Six battery packs feed six arms of a cargo drone through one common positive conductor on the lower deck. Angles are from the first arm, radii from the body's centre.

- M6 terminals, all at radius 110: packs at 30°, 90° and so on; arm fuses 10° either side of 0°, 60° and so on; two small converter fuses at 100° and 280°.
- The fuses lie level, 25 mm above the deck.
- Supports: M5 insulators 19 mm high, radius 110, at 40°, 160°, 220° and 340°.
- Current: 172 A from each pack in hover, 237 A with one pack lost, 350 A for seconds. No section carries more than one pack's current.
- The negative conductor reaches out to radius 89. Stay between radii 95 and 135.
- Screws go in from above only. Damp air.
- 40 a year.

All the terminals lie on one circle, so the conductor is a closed ring. Current can then reach an arm from either side, and a lost pack is made up by its neighbours.

It is laser-cut from 6 mm copper. That thickness brings its top from the 19 mm insulators to 25 mm, level with the fuses, which then bolt down flat without packing.

At 18 mm wide the section is 108 mm². Beside an M6 hole 12 × 6 = 72 mm² are left, and 237 A there is 3.3 A/mm², modest for copper with air round it. The inner edge lies at radius 101, which leaves 12 mm to the negative conductor.

The twenty terminal holes are tapped, because no nut could be held from below. Four clear holes take the M5 screws of the insulators. The ring is tinned, and coated everywhere but at its terminals.

CAD program (build123d, mm):

```python
"""Plus busbar. Tinned, and coated but for its terminals. z = 0 is its underside, 19 mm above the deck."""

import math
from build123d import *

CLEAR = {3: 3.4, 4: 4.5, 5: 5.5, 6: 6.6}
PLUS_R = 110
BUS_W = 18
BUS_T = 6
BUS_FEET = (40, 160, 220, 340)
BRANCH_ANGLE = 10
TAP_ANGLE = 100


def polar(r, angle):
    return r * math.cos(math.radians(angle)), r * math.sin(math.radians(angle))


ARM_ANGLES, BAY_ANGLES = range(0, 360, 60), range(90, 450, 60)
BRANCH_ANGLES = [a + side * BRANCH_ANGLE for a in ARM_ANGLES for side in (-1, 1)]
PLUS_TERMINALS = [*BAY_ANGLES, *BRANCH_ANGLES, TAP_ANGLE, TAP_ANGLE + 180]
r = PLUS_R
terminals = PLUS_TERMINALS

with BuildPart() as bar:
    with BuildSketch():
        Circle(r + BUS_W / 2)
        Circle(r - BUS_W / 2, mode=Mode.SUBTRACT)
        with Locations([polar(r, a) for a in terminals]):
            Circle(3, mode=Mode.SUBTRACT)
        with Locations([polar(r, a) for a in BUS_FEET]):
            Circle(CLEAR[5] / 2, mode=Mode.SUBTRACT)
    extrude(amount=BUS_T)

result = bar.part
```
